A bracket is wanted for the automatic lubricator on a robot's track carriage, 300 a year.

It fixes to the vertical end edge of the carriage plate, which is 35 mm thick. Measure from that plate's top face. The edge has two M6 threads, 70 mm apart and 17 mm below the top. The grease distributor must stand above the plate, behind the line of the edge. It is 72 wide, 34 high and 30 deep, with two M6 threads 50 mm apart at mid-height in its front. Seven outlet fittings stick out 6 mm below it, and their hoses need at least 20 mm over the plate to bend away. The pump screws into its back.

Distributor, pump and grease weigh about 1.4 kg. A buffer stop slows the carriage at about 15 m/s². Nothing may hang below the carriage plate.

About 1.4 kg at 15 m/s² is only 21 N, so a flat plate will do, without a fold. It is 5 mm S235, cut by laser with all four holes, tumbled and zinc plated.

The hoses decide the height. With the distributor's screws 45 mm above the carriage plate, its underside is at 28 mm and its fittings end at 22 mm, which leaves the bend its 20 mm. The lower pair of holes sits 17 mm below the top face, to suit the threads in the edge.

The plate is 110 mm square with 6 mm corners. It ends 32 mm below the top face, 3 mm short of the carriage plate's underside. All holes are 6.6 mm, so the M6 screws go in without lining anything up exactly.

CAD program (CadQuery, mm):

```python
"""Grease plate, drawn lying flat: +y is up, y = 0 is the carriage plate's top face, and z = 0 lies against its end edge."""

import cadquery as cq

CLEAR = {3: 3.4, 4: 4.5, 5: 5.5, 6: 6.6, 8: 9, 10: 11, 12: 13.5, 16: 17.5, 20: 22}  # ISO 273
GREASE_T = 5
GREASE_PLATE_BOLTS = [(-35, -17), (35, -17)]
GREASE_BOLTS = [(-25, 45), (25, 45)]

result = (
    cq.Workplane("XY")
    .box(110, 110, GREASE_T, centered=(True, True, False))
    .translate((0, 23, 0))
    .edges("|Z")
    .fillet(6)
    .copyWorkplane(cq.Workplane("XY", origin=(0, 0, GREASE_T)))
    .pushPoints(GREASE_PLATE_BOLTS + GREASE_BOLTS)
    .hole(CLEAR[6])
)
```
